Design the lid of a small quadcopter. Datum: craft centre, x right, y forward, in mm.

It rests on M3 standoffs at (±25, ±19.5) and (±16, ±67.5). A camera mount on top shares the front pair; its other two M3 screws, at (±16, 35.5), end in press nuts for 4.2 holes. A battery socket, 15.8 × 8.1, stands up through the lid at (0, 25), between M2 screws at (±10.3, 26). The lid must lift off over it. Two upright 2 mm sheets at x = ±12.5 have tabs from y = 63 to 66.

A 260 g battery lies on the middle under a 20 mm strap and presses with 26 N. Propellers of 64.8 radius turn level with the lid about (±87.5, ±67.5). A warm video unit lies below, from y = -58 to -26. Our sheet shop cannot extract conductive dust. We need 3,000 a year.

The battery is the main load. With 26 N midway between standoffs 50 mm apart, the moment is 26 × 50 / 4 = 325 N mm. I leave a band 18.8 mm wide between the centre windows; at 2.5 mm thick it sees 325 / (18.8 × 2.5² / 6) = 17 MPa. Phenolic laminate bears about 100 and makes no conductive dust, so the plate is routed from it.

The outline is 57 mm wide at the middle standoffs and about 40 mm at the ends, where it passes the blades with 3 mm to spare. The socket's opening is 16.2 mm wide, which leaves 0.2 mm at each side for lifting off, and runs into a wider window behind. Two slots of 23 × 3 mm take the strap.

Six standoff holes are countersunk, so no heads stand under the battery; the front two stay plain for the mount's screws. An oval and three slits let warm air out above and just behind the video unit.

The model, in build123d:

```python
"""Top plate."""

from math import atan2, cos, tan
from build123d import *

MOTOR_Y = 67.5
MID_POST = (25, 19.5)
END_POST = (16, MOTOR_Y)
CORNERS = [(-1, 1), (1, 1), (1, -1), (-1, -1)]  # front left, front right, rear right, rear left
SIDES = (-1, 1)
M3_CLEAR, M2_CLEAR = 3.2, 2.2
SINK_D = 6  # DIN 7991 M3 head
WINDOW_R = 0.8
PLATE_T = 2.5
TOP_OUTLINE = [(0, -68.3, 45), (19.6, -72, 3.6), (20.2, -42, 110), (29, -19.5, 3.6), (18, 0, 30), (29, 19.5, 3.6),
               (17.3, 41, 70), (19.9, 71.2, 3.5), (10, 71.2, 4), (0, 68.5, 20)]
TOP_CENTRE_WINDOWS = [
    [(0, -25.2, 3), (7.2, -32.6, WINDOW_R), (7.2, -16, 8), (0, -9.2, 1)],
    [(0, 9, 1), (11.8, 18.2, 1), (11.2, 20.6, 1), (8.1, 20.6, 1), (8.1, 29.5, WINDOW_R)],  # lifts off over the socket
    [(0, -34, 0.4), (5.2, -39.6, 0.75), (6.4, -38.4, 0.75), (0, -31.4, WINDOW_R)]]
TOP_SIDE_WINDOWS = [
    [(3.3, -2, WINDOW_R), (7.3, -5.6, WINDOW_R), (7.3, 5.6, WINDOW_R), (3.3, 2, WINDOW_R)],
    [(13.8, -20.3, 1), (13.8, -46.5, 1), (16.2, -46.5, 1), (17.8, -36, 30), (21.7, -26, 1)]]
STRAP_X, STRAP_SLOT = 15.3, (23, 3)  # for 20 mm webbing
OVAL_VENT_Y, OVAL_VENT = -46.5, (13, 7)
SLIT_VENT_Y, SLIT_VENT_PITCH, SLIT_VENT = -57.5, 2.8, (13, 1.6)
CHEEK_T, CHEEK_X, CHEEK_BACK = 2, 11.5, 63
CHEEK_TOP_TAB = (CHEEK_BACK, 66)
TAB_PLAY = 0.06
MOUNT_SQUARE = 32
MOUNT_Y = END_POST[1] - MOUNT_SQUARE / 2
MOUNT_NUT = (3, 4.2, (4.3, 2), (5.5, 1.5))  # for the rear pair of screws: thread, hole, knurled shank, head
SOCKET_Y = 25
HOLDER_EAR = (10.3, 1)


def outline(corners, grow=0.0):
    """The face inside anticlockwise corners (x, y, radius), offset outward by grow."""
    points, bends = [Vector(x, y) for x, y, _ in corners], []
    for k, (point, (_, _, radius)) in enumerate(zip(points, corners)):
        into, out = (point - points[k - 1]).normalized(), (points[(k + 1) % len(points)] - point).normalized()
        turn = atan2(into.cross(out).Z, into.dot(out))
        outward = (into + out).normalized().cross(Vector(0, 0, 1))
        apex, way = point + outward * (grow / cos(turn / 2)), 1 if turn > 0 else -1
        radius = radius + way * grow if radius else 0
        reach, rise = radius * tan(abs(turn) / 2), radius * (1 / cos(turn / 2) - 1)
        bends.append((apex - into * reach, apex - outward * (way * rise), apex + out * reach, radius))
    edges = []
    for before, (start, middle, end, radius) in zip(bends[-1:] + bends, bends):
        edges.append(Edge.make_line(before[2], start))
        if radius:
            edges.append(Edge.make_three_point_arc(start, middle, end))
    return Face(Wire(edges))


def both_halves(right):
    return right + [(-x, y, r) for x, y, r in reversed(right) if x]


def flipped(corners, sx=1, sy=1):
    return [(sx * x, sy * y, r) for x, y, r in corners][::sx * sy]


def four(x, y, middle=0):
    return [(sx * x, middle + sy * y) for sx, sy in CORNERS]


def square(side, middle=0):
    return four(side / 2, side / 2, middle)


POSTS = four(*MID_POST) + four(*END_POST)
SUNK_TOP_POSTS = POSTS[:4] + POSTS[6:]
MOUNT_SCREWS = square(MOUNT_SQUARE, MOUNT_Y)
MOUNT_POSTS, MOUNT_NUTS = MOUNT_SCREWS[:2], MOUNT_SCREWS[2:]
HOLDER_EARS = [(s * HOLDER_EAR[0], HOLDER_EAR[1]) for s in SIDES]
HOLDER_SCREWS = [(x, SOCKET_Y + y) for x, y in HOLDER_EARS]

with BuildPart() as plate:
    with BuildSketch():
        add(outline(both_halves(TOP_OUTLINE)))
        for window in [*map(both_halves, TOP_CENTRE_WINDOWS), *(flipped(w, s) for w in TOP_SIDE_WINDOWS for s in SIDES)]:
            add(outline(window), mode=Mode.SUBTRACT)
        with GridLocations(2 * STRAP_X, 0, 2, 1):
            SlotOverall(*STRAP_SLOT, rotation=90, mode=Mode.SUBTRACT)
        with Locations((0, OVAL_VENT_Y)):
            SlotOverall(*OVAL_VENT, mode=Mode.SUBTRACT)
        with Locations((0, SLIT_VENT_Y)), GridLocations(0, SLIT_VENT_PITCH, 1, 3):
            SlotOverall(*SLIT_VENT, mode=Mode.SUBTRACT)
        with Locations((0, sum(CHEEK_TOP_TAB) / 2)), GridLocations(2 * CHEEK_X + CHEEK_T, 0, 2, 1):
            SlotCenterToCenter(CHEEK_TOP_TAB[1] - CHEEK_TOP_TAB[0], CHEEK_T + TAB_PLAY, rotation=90, mode=Mode.SUBTRACT)
        for diameter, places in ((M3_CLEAR, MOUNT_POSTS), (MOUNT_NUT[1], MOUNT_NUTS), (M2_CLEAR, HOLDER_SCREWS)):
            with Locations(*places):
                Circle(diameter / 2, mode=Mode.SUBTRACT)
    extrude(amount=PLATE_T)
    with Locations(*[(x, y, PLATE_T) for x, y in SUNK_TOP_POSTS]):
        CounterSinkHole(M3_CLEAR / 2, SINK_D / 2, counter_sink_angle=90)

result = plate.part
```
